The lid of a parts washer is held open by a stay of two links that lock when their knee passes centre. Design the lower link.

- Datum: the lower pin's axis. The knee pin is parallel to it, 80 mm away. Both pins are 5 mm.
- Lower end: turns between bracket sides 17.4 mm apart. The bracket's base is 16.5 mm behind the pin, and the link swings about 112°.
- Knee: the upper link is a channel, 17.6 mm inside, that fits around this one, the inside of its web 14.5 mm in front of the knee pin. Its heel must find a stop 63 mm from the datum and 12 mm in front of the line between the pins.
- A spring sits on the knee pin inside this link, 14.4 mm across and 13.3 mm long. One of its legs pushes forward on the link.
- Load: 140 N of compression, 315 N if the open lid is nudged.
- Degreaser splashes; the joints rub.
- 8,000 a year.

The link must be a strut, a housing for the spring and a stop for the knee. A channel does all three. I stamp it from 1.21 mm DC01 in a progressive die.

Its web's outer face lies 12 mm in front of the pins, exactly where the upper link's heel has to land, so the lock needs no extra part. The same web takes the spring's leg. Inside, the channel is 14.2 mm wide, enough for the 13.3 mm spring, and the web stays 3.6 mm clear of the coils.

Outside it is 16.6 mm wide. That leaves 0.4 mm on each side in the bracket and about 0.5 mm in the upper link. The ends reach 7.5 mm past the pins. The web's end corner therefore sweeps √(7.5² + 12²) = 14.2 mm and passes the bracket's base with 2.3 mm to spare. At the knee the same corner turns inside the upper link's web with only 0.35 mm to spare, so neither the 7.5 mm nor the 12 mm may grow.

The holes are 5.3 mm. At 315 N each pin bears with 315 / (2 x 1.21 x 5) = 26 MPa. The link is tumbled and zinc-plated, since 8 µm of zinc hardly changes these fits.

CAD program (OpenSCAD, mm):

```openscad
/* Stay link. The lower pin's axis is y, the knee pin is at x = 80, and the link's front faces down, toward -z. */

$fn = 96;

MID = 1.21;
PIN_HOLE = 5.3;
LINK_L = 80;
LINK_W = 16.6;
LINK_WEB = 12;
CHANNEL_W = 20;
EYE = 7.5;

eps = 0.01;

web = LINK_WEB;
start = -EYE;
end = LINK_L + EYE;
holes = [[0, 0], [LINK_L, 0]];

// An upright section with its two lower corners rounded.
module outline(width, height, r) {
    hull() {
        for (side = [-1, 1])
            translate([side * (width / 2 - r), r])
                circle(r);
        translate([-width / 2, r])
            square([width, height - r]);
    }
}

// The bent sheet, with an inside bend radius of t.
module trough(width, height, t) {
    difference() {
        outline(width, height, 2 * t);
        translate([0, t])
            outline(width - 2 * t, height, t);
    }
}

// The bent sheet run along x, its width on y and its height on z.
module strip(length) {
    rotate([90, 0, 90])
        linear_extrude(length, center = true)
            trough(LINK_W, LINK_WEB + EYE, MID);
}

// The link seen from the side: rounded upper corners and pin holes.
module side() {
    r = EYE - 1;
    difference() {
        hull() {
            for (x = [start + r, end - r])
                translate([x, EYE - r])
                    circle(r);
            translate([start, -web - eps])
                square([end - start, web + eps + EYE - r]);
        }
        for (p = holes)
            translate(p)
                circle(PIN_HOLE / 2);
    }
}

module arm() {
    intersection() {
        translate([(start + end) / 2, 0, -web])
            strip(end - start + 2 * eps);
        rotate([90, 0, 0])
            linear_extrude(2 * CHANNEL_W, center = true)
                side();
    }
}

arm();
```
